- Clamps the output bearing of a robot joint and holds the seal that keeps its grease in and rain out.
- Datum: the outer face of the bearing's outer ring, z outward.
- Bearing: crossed roller, 100 outside, in a case bored 100. Its width may be 0.1 under size.
- Case: end face at z = 3.8, 119.8 outside, twelve M4 threads on a 110 circle. Its bore has a 45° chamfer, 1.8 deep, for a 100 x 1.5 O-ring.
- Turning flange: 80 diameter through the middle.
- Seal: standard rotary lip seal, 80 x 95 x 8.
- Room: a turning wall lies at z = 15.2, inside a 124 bore.
- Tilting moment on the bearing up to 562 Nm.
- Five per robot, 100 a year.

The screws must press on the bearing ring and not on the case, even if the ring is narrow. So the pilot is 4.0 long where the case is only 3.8 deep. That leaves 0.2 mm under the flange, and the O-ring in the case's chamfer closes the gap.

It is a turned 6061-T6 ring, 13 mm long overall, which stays 2.2 mm off the turning wall. The pilot is 99.91 in the 100 bore. From outside, a 95 bore 8 deep takes the seal against a shoulder of 90, which also clears the 80 flange.

At 562 Nm the most loaded of the twelve screws sees about 4 × 562 / (12 × 0.11) = 1.7 kN, which a high-strength M4 holds with ease. The flange is 9 thick, so the heads sink 4.4 mm into counterbores and nothing stands out toward the wall.

CAD program (CadQuery, mm):

```python
"""Seal retainer. The outer face of the bearing's outer ring, the brief's z = 0, lies at z = -40.8 here, and outward is -z."""

import cadquery as cq

EDGE = 0.5  # lead-in on bores and spigots
PLAY = 0.09  # of a turned pilot in its bore
CASE = 120
CASE_PILOT = CASE - 0.18
FLEX_END = -23.8
DISC_T = 4
ROLLER_OD = 100
ROLLER_W = 13
ROLLER_TOP = FLEX_END - DISC_T
ROLLER_END = ROLLER_TOP - ROLLER_W
CASE_BORE, CASE_END = 90, ROLLER_END - 4
SEAL_OD = 95
SEAL_W = 8
RETAINER_END, RETAINER_PCD, RETAINER_SCREWS = CASE_END - 9, 110, 12

RETAINER = [
    (CASE_BORE / 2, ROLLER_END),
    ((ROLLER_OD - PLAY) / 2, ROLLER_END),
    ((ROLLER_OD - PLAY) / 2, CASE_END),
    (CASE_PILOT / 2, CASE_END),
    (CASE_PILOT / 2, RETAINER_END),
    (SEAL_OD / 2, RETAINER_END),
    (SEAL_OD / 2, RETAINER_END + SEAL_W),
    (CASE_BORE / 2, RETAINER_END + SEAL_W),
]

# a chamfer on each square outer corner: both end faces, the bore and the flange rim
outer_corners = (
    cq.selectors.StringSyntaxSelector(">Z or <Z")
    + cq.selectors.RadiusNthSelector(0)
    + cq.selectors.RadiusNthSelector(-1)
)

piece = (
    cq.Workplane("XZ")
    .polyline(RETAINER)
    .close()
    .revolve(360, (0, 0), (0, 1))
    .edges(outer_corners)
    .chamfer(EDGE)
)

under = cq.Plane(origin=(0, 0, RETAINER_END), xDir=(1, 0, 0), normal=(0, 0, -1))

result = (
    piece.copyWorkplane(cq.Workplane(under))
    .polarArray(RETAINER_PCD / 2, 15, 360, RETAINER_SCREWS)
    .cboreHole(4.5, 7.5, 4.4)
)
```
